A lift-off tray on a cleanroom fan box holds a washable prefilter, 495 x 495 x 21 mm, taken out by hand. You design its end wall. Heights are from the housing's top, lengths from the tray's middle.

- Prefilter: underside at 80 mm, 1 to 5 mm of play in all.
- Deck: its lip faces you at 250 mm, from 30 to 50 mm high. Beyond 230.7 mm its side lips are cut away.
- Side walls: inner faces 500 mm apart, with rims mitred at 45°.
- Curb inside the tray: 497.6 mm square, with M4 threads facing holes in the side walls at 241 mm, 39 mm high.
- Foam under the deck: the tray's walls must stop its squeeze by standing on the housing.

Air lifts the tray with at most 75 N, shared by four threads. Humidity reaches 80%; nothing may shed. 6,000 a year, no press tools.

One folded sheet does all the jobs here: wall, rim, filter stop and corner joint. It is 1 mm galvanised steel DX51D, laser cut and bent, so it needs no press tool and no paint.

The wall is 80 mm high and stands on the housing, which limits the foam's squeeze. Its top folds inward into a rim 10 mm wide, and 18 mm near the corners. The prefilter overlaps the narrower part by 6.5 mm, and still by 4 mm when pushed fully to the other end. 

In the middle a tab 100 mm wide runs straight on upward. Its inner face leaves the filter 2.5 mm of play. It rises 14 mm, so 21 - 14 = 7 mm of the filter stands free to grip.

Ears 20 mm deep fold round the corners and lie flat inside the side walls for spot welding. Each has a 4.8 mm hole, through which an M4 screw reaches the curb and carries about 75/4 = 19 N of the air's lift, besides its share of the foam's push.

The part in CadQuery (millimetres):

```python
"""Tray end."""

import cadquery as cq

T = 1
RELIEF, SEAM = 2.5, 0.3
CLEAR = {2.2: 2.8, 3: 3.6, 4: 4.8, 5: 5.8, 6: 7, 10: 10.5}
L = 1175
TRAY, TRAY_H = 502, 80  # a prefilter 495 x 495 x 21 lies on the rim, between the tabs
RIM, LEDGE, LEDGE_L = 10, 18, 80
TAB_L = 100
TAB_H = 14
END_TAB_R = 2
EAR, TRAY_SCREW_X, TRAY_SCREW_Z = 20, 241, 39

CENTERED = (True, False, False)


def tray_wall(tab_r):
    """Outer face on y = 0. The rim carries the prefilter, the tab keeps it in place."""
    length, below = TRAY - 2 * (T + RELIEF), TRAY_H - RELIEF
    inside = (
        cq.Workplane("XY")
        .box(length, LEDGE, TRAY_H, centered=CENTERED)
        .edges("|X and <Y and >Z")
        .fillet(T)
        .translate((0, T, -T))
    )
    wall = (
        cq.Workplane("XY")
        .box(length, LEDGE, TRAY_H, centered=CENTERED)
        .edges("|X and <Y and >Z")
        .fillet(2 * T)
        .cut(inside)
    )

    top = cq.Workplane("XY", origin=(0, 0, below))
    rim = top.center(0, RIM + LEDGE / 2).rect(TRAY - 2 * LEDGE_L, LEDGE).extrude(RELIEF)
    end, seam = length / 2, T + RELIEF - SEAM
    mitre = (
        cq.Workplane("XY", origin=(0, 0, below))
        .polyline([(end + LEDGE, seam - LEDGE), (end + LEDGE, seam + LEDGE), (end - LEDGE, seam + LEDGE)])
        .close()
        .extrude(2 * RELIEF)
    )
    gap = top.rect(TAB_L + 2 * T, 2 * LEDGE).extrude(RELIEF)

    tab = (
        cq.Workplane("XY")
        .box(TAB_L, T, TRAY_H + TAB_H, centered=CENTERED)
        .edges("|Y and >Z")
        .fillet(tab_r)
    )
    return wall.cut(rim).cut(mitre).cut(mitre.mirror("YZ")).cut(gap).union(tab)


x, h = TRAY / 2 - T, TRAY_H - RELIEF

# the ears wrap the deck's corners
between = (
    cq.Workplane("XY")
    .box(2 * (x - T), EAR, h, centered=CENTERED)
    .edges("|Z and <Y")
    .fillet(T)
    .translate((0, T, 0))
)
ears = (
    cq.Workplane("XY")
    .box(2 * x, EAR, h, centered=CENTERED)
    .edges("|Z and <Y")
    .fillet(2 * T)
    .cut(between)
)

screws = (
    cq.Workplane("YZ")
    .center(TRAY / 2 - TRAY_SCREW_X, TRAY_SCREW_Z)
    .circle(CLEAR[4] / 2)
    .extrude(L, both=True)
)

result = tray_wall(END_TAB_R).union(ears).cut(screws)
```
